An imaging sonar hangs between the two side plates of an underwater vehicle. On each side a gap must be bridged so that screws can clamp the sonar firmly.

- The gap between the plate's inner face and the sonar's flat side is 25 mm.
- Two M5 screws cross it, 34 mm apart on a horizontal line. They pass through the plate and enter threads in the sonar.
- The sonar's side is 44 mm high, with the screw line at mid-height. Its upper and lower edges are rounded by 10 mm, which leaves a flat 24 mm high.
- The sonar's head is wider than its body: it juts 10.5 mm into the gap, and ends 10 mm ahead of the front screw's centre.
- The sonar weighs 0.98 kg, shared by both sides.
- It must go into the gap with plate and sonar already in place.
- Fresh and sea water; 500 a year.

Without a solid spacer, the screws would cross 25 mm unsupported and could not be tightened without drawing the plate inward. One block for both screws is easier to hold in the gap than two loose sleeves, and it cannot turn.

I rout it from acetal plate. Acetal takes up little water, so the 24.8 mm thickness stays true, and it does not corrode against the sonar's housing. At the gap's full 25 mm the block would have no play to go in between plate and sonar, and acetal plate is sold a little over its nominal thickness. So the plate is faced to 24.8 mm (+0/-0.1) before routing; the screws then draw the side plate in by the last 0.2 to 0.3 mm.

The block is 52 x 20 mm with 8 mm corners. That leaves 9 mm beyond each hole's centre, which clears the sonar's head by 1 mm, and stays on the sonar's 24 mm flat with 2 mm to spare above and below. Two plain 5.5 mm holes pass the screws; the threads are in the sonar. The sonar's weight is under 5 N a side, so the clamped faces carry it easily. The block is symmetrical and fits either side, either way round.

CAD program (build123d, mm):

```python
"""Sonar mount."""

from build123d import *

BAY_HALF = 77
SONAR_BODY = (104, 44)
SONAR_SCREW_Y = (74, 108)
MOUNT_PLAY = 0.2  # lets the block in between plate and sonar; the screws take it up
CLEAR = {2: 2.4, 2.5: 2.9, 3: 3.4, 4: 4.5, 5: 5.5, 6: 6.6}
Z = Vector(0, 0, 1)
CUT = Mode.SUBTRACT
ON = (Align.CENTER, Align.CENTER, Align.MIN)


def slab(size, radius, z0, z1, at=(0, 0), on=Plane.XY, mode=Mode.ADD):
    with BuildSketch(on.offset(z0)) as sketch:
        with Locations(at):
            RectangleRounded(*size[:2], radius) if radius else Rectangle(*size[:2])
    extrude(sketch.sketch, z1 - z0, mode=mode)


def rods(points, way, d, length, mode=Mode.ADD):
    with Locations(*[Plane(p, z_dir=way) for p in points]):
        Cylinder(d / 2, length, align=ON, mode=mode)


def holes(points, way, d, depth):
    rods(points, way, d, depth, CUT)


reach, thick = SONAR_SCREW_Y[1] - SONAR_SCREW_Y[0], BAY_HALF - SONAR_BODY[0] / 2 - MOUNT_PLAY
with BuildPart() as part:
    slab((reach + 18, 20), 8, 0, thick, (reach / 2, 0))
    holes([(0, 0, 0), (reach, 0, 0)], Z, CLEAR[5], thick)

result = part.part
```
